A slip clutch protects the wrist of a child's prosthetic hand when somebody twists it. Please design the ring that sits on each face of its steel gear wheel; both rings are the same.

The wheel's web is 1 mm thick with a 9.2 mm bore. It lies in recesses 14 mm across, 0.4 mm deep above and 1.6 mm deep below. A screw shank of 9.16 mm runs through. Its head, 13.5 mm across and 1 mm thick, presses from below and must stay inside the recess. From above, the inner edge of a disc spring presses; the spring is 18 mm across and must not touch the wheel's rim.

Clamping force is 410 to 650 N. The clutch must slip steadily at 0.7 N m, greased, with a friction between 0.1 and 0.16. We need 600 a year.

Steady slip against steel calls for a partner that won't seize when the grease runs thin, so the ring is phosphor bronze. Rolled strip already has the thickness and the smooth faces. A laser cuts the outline, with no tool to pay for.

Thickness has a narrow window. Above, the ring must stand out of the 0.4 mm recess to keep the spring off the rim. Below, ring and screw head together must fit in 1.6 mm. At 0.5 mm it stands 0.1 mm proud above and leaves 0.1 mm below.

The 9.4 mm bore runs free on the shank. The outside matches the screw head at 13.5 mm and clears the recess by 0.25 mm all round. That leaves 74 mm² of face, so 650 N presses with 9 MPa on average.

The model, in OpenSCAD:

```openscad
// Friction washer.

$fn = 96;

friction_washer_d = 13.5;
friction_washer_bore = 9.4;
friction_washer_t = 0.5;

eps = 0.01;

module tube(outside, bore, length) {
    difference() {
        cylinder(d = outside, h = length);
        translate([0, 0, -eps])
            cylinder(d = bore, h = length + 2 * eps);
    }
}

tube(friction_washer_d, friction_washer_bore, friction_washer_t);
```
